Behind a dark window in the raised back of a hospital robot, a barcode reader scans sample tubes. It has to hang from the roof of that raised back. x is measured backward from the window's outer face, heights from the floor.

- Roof: 1.2 mm steel sheet, underside at 1,022.8 mm, flat from x = 20 mm backward; nearer the window it is bent.
- Window: its inner face at x = 4 mm.
- Reader: 30 mm deep, 50 mm wide, 36 mm high, 60 g. Its front is at x = 7 mm, its foot at 932 mm. Two M3 threads in the foot, 36 mm apart across the robot, at x = 22 mm.
- Round rear wall: about 59 mm behind the window's outer face.
- Emergency stop in that wall: its contacts reach under the reader, from x = 15 to 49 mm and 19 mm to each side of the reader's middle. Their top is at 915 mm, and at 920 mm behind x = 43 mm. They come off the button from inside.
- Plugging in the cable may push with 10 N at 950 mm.
- The reader must come out for exchange.
- One per robot, 100 a year.

The reader has to hang from the roof, between the window and a round wall. A strip bent twice into a C does it: a flange above, a web behind the reader and a shelf below.

It is 1.5 mm DC01, as wide as the reader at 50 mm, laser-cut and bent. Mild steel can be stitched straight to the steel roof and coated with it, so no screw shows on top.

The upper flange ends at x = 23 mm, just behind the roof's bend, and lies flat. The web stands about 5 mm behind the reader. The shelf ends at x = 10 mm, 6 mm short of the window.

A 10 N push acts 72 mm below the roof: 720 N mm on 18.75 mm³ gives 38 MPa, and the shelf moves about 0.6 mm, less than the 3 mm in front of the reader. Two 3.4 mm holes take M3 screws from below, so the reader can be exchanged. The emergency stop's contacts leave only about 14 mm under the screw heads, too little for the 16 mm arm of a 2 mm hexagon key. They must come off first, and the stop must be tested once they are back.

The part in CadQuery (millimetres):

```python
"""Code reader bracket.

x points forward from the robot's upright axis, z up from the floor. The window's outer face lies at x = BACK_X, so the brief's x is BACK_X - x.
"""

import cadquery as cq

SHEET = 1.2
BACK_X = -188
BACK_TOP = 1024
WINDOW_T = 4
STRAP_T = 1.5
SCANNER, SCANNER_HOLES, SCANNER_BRACKET_Z = (30, 50, 36), 36, 932
CLEAR = {2: 2.4, 3: 3.4, 4: 4.5, 5: 5.5, 6: 6.6, 8: 9, 10: 10.5}

SCANNER_X = BACK_X - WINDOW_T - 3 - SCANNER[0] / 2
BRACKET_WEB, BRACKET_SHELF, BRACKET_ROOF = SCANNER_X - SCANNER[0] / 2 - 6, SCANNER_BRACKET_Z - STRAP_T / 2, BACK_TOP - SHEET - STRAP_T / 2

# a strip along Y, bent with an inner radius of one thickness
half = STRAP_T / 2
inner, outer = STRAP_T, 2 * STRAP_T
bracket = (
    cq.Workplane("XZ", origin=(0, SCANNER[1] / 2, 0))
    .moveTo(BRACKET_WEB + 20, BRACKET_ROOF + half)
    .lineTo(BRACKET_WEB - half + outer, BRACKET_ROOF + half)
    .tangentArcPoint((-outer, -outer))
    .lineTo(BRACKET_WEB - half, BRACKET_SHELF - half + outer)
    .tangentArcPoint((outer, -outer))
    .lineTo(BRACKET_WEB + 33, BRACKET_SHELF - half)
    .lineTo(BRACKET_WEB + 33, BRACKET_SHELF + half)
    .lineTo(BRACKET_WEB + half + inner, BRACKET_SHELF + half)
    .tangentArcPoint((-inner, inner))
    .lineTo(BRACKET_WEB + half, BRACKET_ROOF - half - inner)
    .tangentArcPoint((inner, inner))
    .lineTo(BRACKET_WEB + 20, BRACKET_ROOF - half)
    .close()
    .extrude(SCANNER[1])
)

scanner_holes = (
    cq.Workplane("XY", origin=(SCANNER_X, 0, BRACKET_SHELF - STRAP_T))
    .pushPoints([(0, -SCANNER_HOLES / 2), (0, SCANNER_HOLES / 2)])
    .circle(CLEAR[3] / 2)
    .extrude(2 * STRAP_T)
)

result = bracket.cut(scanner_holes)
```
